The aiming head of a ball launcher is swung left and right by a link that runs well above the head's floor plate. This part stands on the plate's lever and brings the link's force down to it.

Take the lever's top face as zero. The lever is 5 mm sheet, 28 mm wide, with a 6.6 mm hole for an M6 screw from below. The link ends in an M6 rod end whose ball is 9 mm wide; the ball's lower face must sit at 64 mm, held by an M6 screw from above. The eye around the ball is 20 mm across and 7 mm wide, and must be free to tip slightly.

At a stall the link pushes or pulls sideways with 170 N. It reverses with every change of aim and must not work loose. 300 a year.

The push acts at the ball's middle, 68.5 mm up, so the foot sees 170 × 0.0685 = 11.6 N m. Bending is mild: a 20 mm bar with an M6 hole has 780 mm³, which gives 15 MPa. The diameter is set by the joint instead. With a foot face of 19 mm the screw must hold about 4.4 kN to keep the joint from opening, and a tightened M6 gives more than that. A slimmer post would soon need a bigger screw. 20 mm also stays inside the lever's 28.

At the top a neck of 10 mm diameter and 3 mm height carries the ball. Without it the eye would lie 1 mm above the post; with it there are 4 mm, so the rod end can tip.

It is turned from 6061 bar, with M6 threads 13 mm deep in both ends.

The model, in CadQuery:

```python
"""Link post."""

import cadquery as cq

thread_pitch = {2.5: 0.45, 3: 0.5, 4: 0.7, 5: 0.8, 6: 1, 8: 1.25}
tap_depth = 13
yoke_t = 5
yoke_z = 62
crank_t = 12
crank_z = 116
link_neck = (10, 3)  # diameter and height: the rod end's eye lies 4 above the post's shoulder
neck_z = crank_z + crank_t + link_neck[1]
link_post = (20, neck_z - yoke_z - yoke_t)


def tapped(d, depth):
    """Blind tapped hole down from the origin: the thread, and the tap drill's deeper hole with its point."""
    core, deep = (d - thread_pitch[d]) / 2, depth + 2 * thread_pitch[d]
    return (
        cq.Workplane("XZ")
        .polyline([(0, 0), (d / 2, 0), (d / 2, -depth), (core, -depth), (core, -deep), (0, -deep - 0.6 * core)])
        .close()
        .revolve(360, (0, 0), (0, 1))
    )


d, length = link_post
hole = tapped(6, tap_depth)

post = (
    cq.Workplane("XY")
    .circle(d / 2)
    .extrude(length - link_neck[1])
    .edges("%CIRCLE")
    .chamfer(0.5)
    .faces(">Z")
    .workplane()
    .circle(link_neck[0] / 2)
    .extrude(link_neck[1])
    .cut(hole.rotate((0, 0, 0), (1, 0, 0), 180))
    .cut(hole.translate((0, 0, length)))
)

result = post
```
